Two upright batteries stand on the steel floor of a mower's electrical box. A bar above holds them down; this part stops them sliding. The datum is the point on the floor midway between them, with y across the machine.

- Batteries: 77 mm (x) × 181 mm (y), 6.2 kg each, corner radius 4, centred at y ±124.
- Sideways load: 180 N per battery in any direction, from slopes and bumps.
- Two M6 hold-down rods pass through the floor at y ±224.
- Two cable glands, 28 mm across corners, stand at (−14, 12) and (24, 0).
- Other equipment limits the room to 90 × 476 mm.
- The batteries must lift straight out.
- 1,200 a year.

The batteries need only a low edge at their feet, since the bar stops them tipping. A flat 4 mm frame of S235, laser-cut and welded to the floor, gives that edge all round in one piece.

Each pocket is 77.8 × 181.8 mm, so a battery has 0.4 mm of play per side and still lifts out. The 3 mm pocket corners clear the battery's 4 mm ones. The rims are 5 mm wide. At 180 N on a 77 mm side, the edge carries less than 1 MPa.

A third opening between the pockets surrounds both glands and leaves 5 mm webs. It is as wide as the pockets, because the rear gland reaches almost 38 mm from the middle. The ends run on to y ±236 to take the rods through 6.6 mm holes. The outline is 87.8 × 472 mm, inside the room given.

The part in build123d (millimetres):

```python
"""Battery frame."""

from build123d import *

SIDES = (-1, 1)  # left, right
CLEAR = {4: 4.5, 5: 5.5, 6: 6.6, 8: 9, 10: 11, 12: 13.5}  # ISO 273 clearance holes
BATTERY = (77, 181, 167)
BATTERY_AT = (766, 124)
BAR_BOLT_Y = 224
BAR_END = 12
FRAME_T, FRAME_RIM, FRAME_PLAY = 4, 5, 0.4


def holes(d, *spots):
    with BuildSketch() as face:
        with Locations(*spots):
            Circle(d / 2)
    return face.sketch


def battery_frame_outline():
    pocket = [size + 2 * FRAME_PLAY for size in BATTERY[:2]]
    with BuildSketch() as frame:
        RectangleRounded(pocket[0] + 2 * FRAME_RIM, 2 * (BAR_BOLT_Y + BAR_END), FRAME_RIM)
        with GridLocations(0, 2 * BATTERY_AT[1], 1, 2):
            RectangleRounded(*pocket, 3, mode=Mode.SUBTRACT)
        RectangleRounded(pocket[0], 2 * (BATTERY_AT[1] - FRAME_RIM) - pocket[1], 3, mode=Mode.SUBTRACT)  # round the glands
        add(holes(CLEAR[6], *[(0, s * BAR_BOLT_Y) for s in SIDES]), mode=Mode.SUBTRACT)
    return frame.sketch


with BuildPart() as frame:
    extrude(battery_frame_outline(), FRAME_T)

result = frame.part
```
